Please design the back wall of a workshop compressor's cabinet. It closes the back and holds up the rear edge of the roof, from which a cooler and an oil filter hang: allow 250 N downward.

Datum: the cabinet's front left floor corner; x right, y back, z up. The cabinet is 1,000 long and its back face lies at y 700. The deck is at z 120 and the underside of the roof rail at z 961.

M6 threads wait in the neighbours:
- deck: y 686, x 56, 96, 500, 904 and 944
- roof rail: y 686, x 130, 500 and 870
- partition, from behind: x 197, z 200 and 880
- left panel, from behind: x 15, z 200 and 880

Sound-absorbing foam is glued to its inner face. Indoors, dusty, up to 40 °C. 1,500 a year.

The panel has to stand between deck and roof, take screws at both, and not buckle.

I laser cut it from DC01 and bend it to a shallow channel, then powder coat it. The face is 997 mm long, which leaves 1.5 mm at each end. Flanges 24 mm deep turn inward at top and bottom, so the roof rail bears on one and the other stands on the deck.

Thickness follows from buckling. With pinned ends, 1.5 mm sheet 841 mm high carries π² × 210,000 × 280 / 841² = 820 N, over three times the load. At 1 mm it would be 243 N, below the 250 N asked for.

All twelve holes are 7 mm for M6. That lets the long panel find threads in four different neighbours. The face has no other openings, so the foam can lie flat.

CAD program (FreeCAD, mm):

```python
"""Rear panel."""

import FreeCAD as App
import Part
from FreeCAD import Vector

Y, Z = Vector(0, 1, 0), Vector(0, 0, 1)
PANEL_HOLE = 7  # ISO 273 coarse, for the panels' M6 screws
LENGTH = 1000
DEPTH = 700
SHEET = 1.5
DECK, EAVES = 120, 961  # top of the base, underside of the roof
FLANGE = 25
REAR_FOOT_X, REAR_HEAD_X, REAR_SCREW_Y = (56, 96, 500, 904, 944), (130, 500, 870), 686
PARTITION_SCREW_X = 197
PARTITION_SCREW_Z = (200, 880)
LEFT_SCREW_Z = (200, 880)
REAR_SCREWS = [(PARTITION_SCREW_X, z) for z in PARTITION_SCREW_Z] + [(15, z) for z in LEFT_SCREW_Z]


def block(inset, r):
    """A block between the flange edges and the back, set in from the outside, with its two long rear edges rounded."""
    box = Part.makeBox(
        LENGTH - 2 * SHEET,
        FLANGE - 1 - inset,
        EAVES - DECK - 2 * inset,
        Vector(SHEET, DEPTH - FLANGE + 1, DECK + inset),
    )
    edges = [e for e in box.Edges if e.BoundBox.XLength > 1 and e.CenterOfMass.y > DEPTH - inset - 0.01]
    return box.makeFillet(r, edges)


def hole(start, way):
    """A screw hole's cutter, from 1 mm before the sheet to 1 mm past it."""
    return Part.makeCylinder(PANEL_HOLE / 2, SHEET + 2, start - way, way)


# each bend has an inside radius of SHEET
panel = block(0, 2 * SHEET).cut(block(SHEET, SHEET))

holes = [hole(Vector(x, REAR_SCREW_Y, DECK), Z) for x in REAR_FOOT_X]
holes += [hole(Vector(x, REAR_SCREW_Y, EAVES - SHEET), Z) for x in REAR_HEAD_X]
holes += [hole(Vector(x, DEPTH - SHEET, z), Y) for x, z in REAR_SCREWS]

result = panel.cut(holes).removeSplitter()
Part.show(result)
```
